The job is to connect a drone's motor to the pins on which its two propeller blades fold.

The motor's top face is the datum. It is flat over 18 mm and has a central stud 4.00 mm across and 5 mm high. Two M3 threads stand 6 mm either side of it. At right angles to those, the two steel blade pins stand 11 mm either side of the axis. Each is 6.03 mm across where it is held, with a head 7.5 mm across and 1 mm thick at its lower end. Friction washers of 12 mm turn round the pins and need a flat face under them.

At 6,200 rpm each pin pulls outward here with 490 N. The motor drives with up to 0.6 N m. Balance matters, because the rotor hangs on a light arm. Blades may swing until they meet the heads of the motor's screws. Yearly need: 600.

A plain disc answers this, as long as its bore and seat are true. It is turned from 6061 with the motor face and the 4.03 mm pilot bore in one chucking. The other holes follow on the mill.

The disc is 36 mm across. The washers reach 17 mm from the axis, so they lie wholly on its flat face inside the 0.4 mm chamfer. It is 4.5 mm thick. The pin holes are 6.00 mm, a press fit of 0.03 mm. Recesses below, 8 mm across and 1.1 mm deep, sink the pin heads, which would otherwise stand on the motor's face.

Beyond each pin hole 4 mm of metal remains. Two shear planes of 4 x 3.4 mm carry the 490 N at 18 MPa. Torque puts 0.6/0.012 = 50 N on each motor screw. Two 3.4 mm holes pass those screws, whose heads stay proud and so serve as the blades' stops.

The part in FreeCAD (millimetres):

```python
"""Propeller hub."""

import FreeCAD as App
import Part
from FreeCAD import Vector

SIDES = (1, -1)
M3_CLEAR = 3.4
LEAD_IN = 0.4
MOTOR_PROP_PITCH = 12
HUB_D, HUB_T, HUB_BORE = 36, 4.5, 4.03
BLADE_PIVOT = 11
BUSH_D = 6
BUSH_RECESS_D = 8
BUSH_RECESS = 1.1


hub = Part.makeCylinder(HUB_D / 2, HUB_T)
hub = hub.makeChamfer(LEAD_IN, [e for e in hub.Edges if isinstance(e.Curve, Part.Circle)])
hub = hub.cut(Part.makeCylinder(HUB_BORE / 2, HUB_T))
for side in SIDES:
    hub = hub.cut(Part.makeCylinder(M3_CLEAR / 2, HUB_T, Vector(0, side * MOTOR_PROP_PITCH / 2, 0)))
for side in SIDES:
    pivot = Vector(side * BLADE_PIVOT, 0, 0)
    hub = hub.cut(Part.makeCylinder(BUSH_D / 2, HUB_T, pivot))
    hub = hub.cut(Part.makeCylinder(BUSH_RECESS_D / 2, BUSH_RECESS, pivot))

result = hub
Part.show(result)
```
